Rising water must carry this part up to shut an air vent; it falls again when pressure fails. Heights are from the underside of its rubber disc, at rest.

- Disc: 42 bore, 56.5 outside, 3 thick, renewable by hand.
- It rests on a flat plate at −16, 28 × 42 mm. A pin on the axis, 8.5 thick, can rise 10.5 above the plate.
- Two facing ledges, bored to 48 mm, flank it from −16 to −12.5.
- Vent seat above: a 52 mm circle round a 51 bore, met after 8.5 of travel; 0.4 more squeezes the rubber.
- A fixed 8 mm stem on the axis has its tip at +12. On it is a sprung washer, 16 across, underside at +33.4, with an 11 mm clip 0.7 thick beneath. The part must lift the washer by 2.5 at the end.

Pressure reaches 20.7 bar in test, water 60 °C. 60,000 a year.

The hard case is test pressure: 20.7 bar over a 52 mm circle is 4.4 kN. A plain 4 mm plate would see about 1.26 × 2.07 × 26² / 4² = 110 MPa, more than common moulding plastics bear. So the 4 mm floor gets a foot ring, an outer apron and eight 2.2 mm ribs below. I mould it in PPSU, which keeps its strength in hot water; the shell test must prove it.

The foot ring, 28 mm across, stands on the plate and leaves room for the pin. The apron, 46 mm, centres the part in the 48 bore at rest.

A tube 27 mm tall slides on the stem with an 8.4 bore. That height makes it reach the washer after 6.4 mm and lift it 2.5. Its mouth is a funnel, 13.8 mm wide, which finds the stem in assembly and clears the clip. The disc rolls over a 45 mm lip into a 42 mm groove, unstretched; the groove needs slides in the mould.

The part in CadQuery (millimetres):

```python
"""Poppet. From the face that carries the vent disc. Its apron centres it in the ledges' bore; its funnel finds the stem and clears the E-ring."""

from math import radians, tan
import cadquery as cq

DRAFT = 0.6
SQUEEZE = 0.4
BODY_H = 111
LEDGE_Z = 62.5
NOTCH_DEEP = 5
DISC_T = 3
POPPET_D, POPPET_T, FOOT_D, FOOT_H, APRON_D, RIB_T, RIBS = 57, 4, 28, 12, 46, 2.2, 8
DISC_GROOVE_D = 42
LIP_D = 45
LIP_T = 2
TUBE_D, TUBE_BORE, FUNNEL = 16, 8.4, [(13.8, 0), (12.4, 5), (8.8, 6.5)]  # the funnel's diameters and depths
BONNET_DEEP = 16
BRIDGE_Z = 20.5
WASHER_T = 1.6
WASHER_LIFT = 2.5
VENT_SPRING = dict(wire=1.1, outer=11.5, active_coils=4, free_length=19, fitted_length=13)
RETAINER_TOP = LEDGE_Z + NOTCH_DEEP
VENT_DISC_Z = RETAINER_TOP + FOOT_H + POPPET_T
STROKE = BODY_H - BONNET_DEEP - VENT_DISC_Z - DISC_T + SQUEEZE
WASHER_Z = BODY_H + BRIDGE_Z - VENT_SPRING["fitted_length"] - WASHER_T


def outline(points):
    """A face through (x, y) corners; a third number rounds that corner."""
    corners = [p[:2] for p in points]
    sketch = cq.Sketch().polygon(corners + corners[:1])
    for x, y, radius in [p for p in points if len(p) == 3]:
        sketch = sketch.vertices(cq.selectors.NearestToPointSelector((x, y, 0))).fillet(radius).reset()
    return sketch


def turned(points):
    """The outline, revolved about the Z axis."""
    return cq.Workplane("XZ").placeSketch(outline(points)).revolve(360, (0, 0, 0), (0, 1, 0))


top, lip, groove = WASHER_Z + WASHER_LIFT - STROKE - VENT_DISC_Z, DISC_T + LIP_T, DISC_GROOVE_D / 2
lean, foot = top * tan(radians(DRAFT)), -POPPET_T - FOOT_H
inner, outer, apron = (FOOT_D - RIB_T) / 2, POPPET_D / 2 - 1.5, APRON_D / 2
ribs = (
    cq.Workplane("XY", origin=(0, 0, -POPPET_T))
    .polarArray((inner + outer) / 2, 0, 360, RIBS)
    .rect(outer - inner, RIB_T)
    .extrude(-FOOT_H, taper=DRAFT)
    .intersect(turned([(0, 0), (POPPET_D / 2 + 6, 0), (inner + 1.5, foot + 0.5), (0, foot + 0.5)]))
)
poppet = turned([
    (0, 0), (TUBE_BORE / 2, 0), *[(d / 2, top - deep) for d, deep in FUNNEL[::-1]], (TUBE_D / 2, top), (TUBE_D / 2 + lean, 0, 1.5), (groove - RIB_T - 0.1, 0, 1),
    (groove - RIB_T, lip), (LIP_D / 2 - 1, lip), (LIP_D / 2, lip - 1), (LIP_D / 2, DISC_T + 0.1), (groove, DISC_T), (groove, 0),
    (POPPET_D / 2, 0), (POPPET_D / 2 - 0.1, -POPPET_T, 1), (apron + 0.15, -POPPET_T, 1), (apron, foot + 2), (apron - 1.3, foot + 0.5),
    (apron - RIB_T, foot + 0.5), (apron - RIB_T - 0.15, -POPPET_T, 1), (FOOT_D / 2 + 0.15, -POPPET_T, 1), (FOOT_D / 2, foot),
    (FOOT_D / 2 - RIB_T, foot), (FOOT_D / 2 - RIB_T - 0.15, -POPPET_T, 1), (0, -POPPET_T),
]).union(ribs)

result = poppet
```
